Two bright discs decorate the hips of a toy robot and should look like the heads of metal machine screws. Each sits on a flat round seat 8.6 mm across, with a central blind hole 5.1 mm in diameter and 2.4 mm deep. The disc carries no load, but a child's fingernail must not be able to lift it out, and it must survive a parcel drop. Output is 200,000 discs a year.

Only the look and a firm hold matter here, so the disc is moulded in ABS and sprayed silver. A real metal head would add cost and weight for nothing.

The cap is 7 mm across and 1.7 mm high, which leaves 0.8 mm of the seat showing all round. Its edge is chamfered, so a nail finds little to catch. A slot 0.9 mm wide and 0.7 mm deep at the middle makes it read as a screw.

Behind the cap, a plug of 5 mm tapers to 4.9 mm and is 2.2 mm long. It centres the disc in the hole and stops 0.2 mm short of the bottom, so the cap always seats. Glue holds it. The plug is hollow, with a bore of 2.6 mm, because a solid one would pull a sink mark into the sprayed face. The wall round the bore is 1.1 to 1.2 mm.

CAD program (FreeCAD, mm):

```python
"""Hip disc."""

import math
import FreeCAD as App
import Part
from FreeCAD import Vector

Z = Vector(0, 0, 1)


def block(x0, x1, y0, y1, z0, z1):
    return Part.makeBox(x1 - x0, y1 - y0, z1 - z0, Vector(x0, y0, z0))


def peg(at, way, h0, h1, d, draft=0):
    """A round of d at h0 that grows by its draft toward h1."""
    length = abs(h1 - h0)
    start = at + way * h0
    axis = way if h1 > h0 else way * -1
    return Part.makeCone(d / 2, d / 2 + length * math.tan(math.radians(draft)), length, start, axis)


def turned(profile):
    """A profile of (radius, height) turned about the z axis."""
    points = [Vector(r, 0, h) for r, h in profile]
    face = Part.Face(Part.makePolygon(points + points[:1]))
    return face.revolve(Vector(0, 0, 0), Z, 360)


disc = turned([(0, -2.2), (2.45, -2.2), (2.5, 0), (3.5, 0), (3.45, 1), (3, 1.5), (0, 1.7)])
disc = disc.cut([block(-4, 4, -0.45, 0.45, 1, 2), peg(Vector(0, 0, 0), Z, -0.3, -3, 2.6, 1)])

result = disc
Part.show(result)
```
